Please design the small gear that drives a paper-cup dispenser. One motor turns a large ring gear, which works the cams that let a cup fall.

The ring gear is aluminium with 96 teeth, module 1, 20° pressure angle and an 8 mm face. Its axis is 62 mm from the motor's shaft. Heights count from the underside of the ring gear's teeth, which is also as low as your part may go.

The motor's shaft is 8 mm thick with a flat 1 mm deep and ends at height 15.9. From its axis there are 16.5 mm of room to the housing and 30 mm of height. A hex key can get in from the side above the teeth while the dispenser is open on the bench.

The torque is 1 N m, or 2 N m at stall, at 30 rpm for one short turn per cup. The air is damp, and cups pass close by, so no grease and no rust. 200 a year.

The centre distance fixes the teeth: 2 x 62 - 96 = 28 at module 1. The tip diameter is 30 mm, 1.5 mm clear of the housing. The face is 8 mm, like the ring's.

At stall the teeth carry 2 / 0.014 = 143 N. With a form factor of 0.35 that is 143 / (8 x 0.35) = 51 MPa, well within stainless 304. It runs dry without rusting. The teeth are cut thin by 0.3 mm of backlash, so the pair won't bind.

The gear is turned from bar with a hub 18 mm in diameter, and the total length is 16 mm. The hub is smaller than the tooth roots at 25.5 mm, so the hob runs out freely over it. Hobbing suits 200 a year, as it needs only a standard module 1 cutter.

The bore is 8.1 mm. An M4 set screw at height 12 bears on the shaft's flat. There it clears the teeth by 2 mm, and the hub's 5 mm wall gives it seven turns of thread.

CAD program (CadQuery, mm):

```python
"""Dropper pinion."""

from math import acos, cos, pi, radians, sin, sqrt

import cadquery as cq

PINION_TEETH = 28


def gear(teeth, phase=0, backlash=0.2):
    """Involute spur gear of module 1 and 20 degrees; phase is the angle of one tooth's middle."""
    pitch, tip, root = teeth / 2, teeth / 2 + 1, teeth / 2 - 1.25
    base = pitch * cos(radians(20))
    involute = lambda r: sqrt(max(r * r / base / base - 1, 0)) - acos(min(base / r, 1))
    half = lambda r: (pi / 2 - backlash) / teeth + involute(pitch) - involute(r)
    polar = lambda r, a: (r * cos(a), r * sin(a))
    middle, step = pitch - 0.15, 2 * pi / teeth
    outline = cq.Workplane("XY").moveTo(*polar(root, radians(phase) - half(root)))
    for k in range(teeth):
        a = radians(phase) + k * step
        outline = (
            outline
            .threePointArc(polar(middle, a - half(middle)), polar(tip, a - half(tip)))
            .lineTo(*polar(tip, a + half(tip)))
            .threePointArc(polar(middle, a + half(middle)), polar(root, a + half(root)))
        )
        if k < teeth - 1:
            outline = outline.lineTo(*polar(root, a + step - half(root)))
    return outline.close()


GEAR_FACE = 8
PINION_HUB, PINION_L, PINION_SCREW = 18, 16, 12

hub = cq.Workplane("XY").circle(PINION_HUB / 2).extrude(PINION_L)
screw_hole = cq.Workplane("YZ", origin=(0, 0, PINION_SCREW)).circle(4 / 2).extrude(PINION_HUB)

result = (
    gear(PINION_TEETH, 180 / PINION_TEETH, 0.3)
    .extrude(GEAR_FACE)
    .union(hub)
    .faces(">Z")
    .workplane(origin=(0, 0, PINION_L))
    .hole(8.1)
    .cut(screw_hole)
)
```
